Please design the pinion on the output shaft of a travel gearmotor; 400 a year. Distances are from the gearbox's mounting face.

- It drives a bronze gear of 28 teeth, module 1.5, 20° pressure angle, at 36 mm centres. The gear's teeth lie from 12.5 to 22.5 mm.
- The shaft is 10 mm thick and ends at 22.5 mm, with a 3 × 3 × 16 mm key.
- The gearbox bolts to a 10 mm plate with a 22 mm bore round the shaft. The gearbox's pilot fills the first 2 mm of that bore.
- A 4.5 mm hole in the plate's edge gives a hex key access at 6.5 mm.

Torque is 4 N m, in both directions, at about 9 rpm. Magnets are close by.

Centres of 36 mm with 28 teeth leave 20 teeth for the pinion, 30 mm on the pitch circle. The tooth force is 4 / 0.015 = 267 N. On a 10 mm face that is about 56 MPa at the root, easy for stainless 303, which also runs well against bronze and hardly disturbs the magnets.

The blank is turned and reamed, the teeth are hobbed and the keyway is broached right through.

Behind the teeth a 20 mm hub reaches back into the plate's 22 mm bore with 1 mm to spare all round. It ends 0.5 mm short of the pilot. This gives the key 20 mm of bore without moving the gears outward.

The key carries the torque. An M4 set screw, 16 mm from the toothed end, meets the access hole and only keeps the pinion from sliding. It sits about a quarter turn from the keyway, so it bears on plain shaft.

CAD program (CadQuery, mm):

```python
"""Pinion. z = 0 is the toothed end, 22.5 mm from the gearbox's mounting face; z runs back toward the gearbox."""

from math import acos, cos, degrees, pi, radians, sin, tan
import cadquery as cq


def polar(radius, angle):
    return (radius * cos(radians(angle)), radius * sin(radians(angle)))


MODULE = 1.5
PINION_TEETH = 20
BACKLASH = 0.1
GEAR_W = 10
GEAR_L = 20
PINION_HUB = 20
PINION_SCREW_Z = 16
MOTOR_SHAFT_D = 10
MOTOR_KEY = 3
PINION_KEYWAY = MOTOR_SHAFT_D / 2 + 1.4
PINION_TURN = 90 + 180 / PINION_TEETH


def involute_teeth(teeth):
    pitch = MODULE * teeth / 2
    base, tip, root = pitch * cos(radians(20)), pitch + MODULE, pitch - 1.25 * MODULE

    def half(r):
        roll = acos(min(base / r, 1))
        return degrees((pi * MODULE / 2 - BACKLASH) / (2 * pitch) + tan(radians(20)) - radians(20) - tan(roll) + roll)

    radii = [base + (tip - base) * k / 4 for k in range(5)]
    sketch = cq.Workplane("XY").moveTo(*polar(root, -half(base)))
    for k in range(teeth):
        middle = 360 * k / teeth
        sketch = (
            sketch.lineTo(*polar(base, middle - half(base)))
            .spline([polar(r, middle - half(r)) for r in radii[1:]], includeCurrent=True)
            .threePointArc(polar(tip, middle), polar(tip, middle + half(tip)))
            .spline([polar(r, middle + half(r)) for r in radii[-2::-1]], includeCurrent=True)
            .lineTo(*polar(root, middle + half(base)))
            .threePointArc(polar(root, middle + 180 / teeth), polar(root, middle + 360 / teeth - half(base)))
        )
    return sketch.close()


hub = (
    cq.Workplane("XY")
    .circle(PINION_HUB / 2)
    .circle(MOTOR_SHAFT_D / 2)
    .extrude(GEAR_L)
    .faces("|Z")
    .edges()
    .chamfer(0.3)
)
keyway = cq.Workplane("XY").box(PINION_KEYWAY, MOTOR_KEY, GEAR_L, centered=(False, True, False))  # DIN 6885 keyway
screw_hole = (
    cq.Workplane(
        cq.Plane(
            origin=(*polar(PINION_HUB / 2, PINION_TURN), PINION_SCREW_Z),
            xDir=(0, 0, 1),
            normal=(*polar(-1, PINION_TURN), 0),
        )
    )
    .circle(4 / 2)
    .extrude(6)
)

result = (
    involute_teeth(PINION_TEETH)
    .extrude(GEAR_W)
    .cut(cq.Workplane("XY").circle((PINION_HUB - 2) / 2).extrude(GEAR_W))
    .union(hub)
    .cut(keyway)
    .cut(screw_hole)
)
```
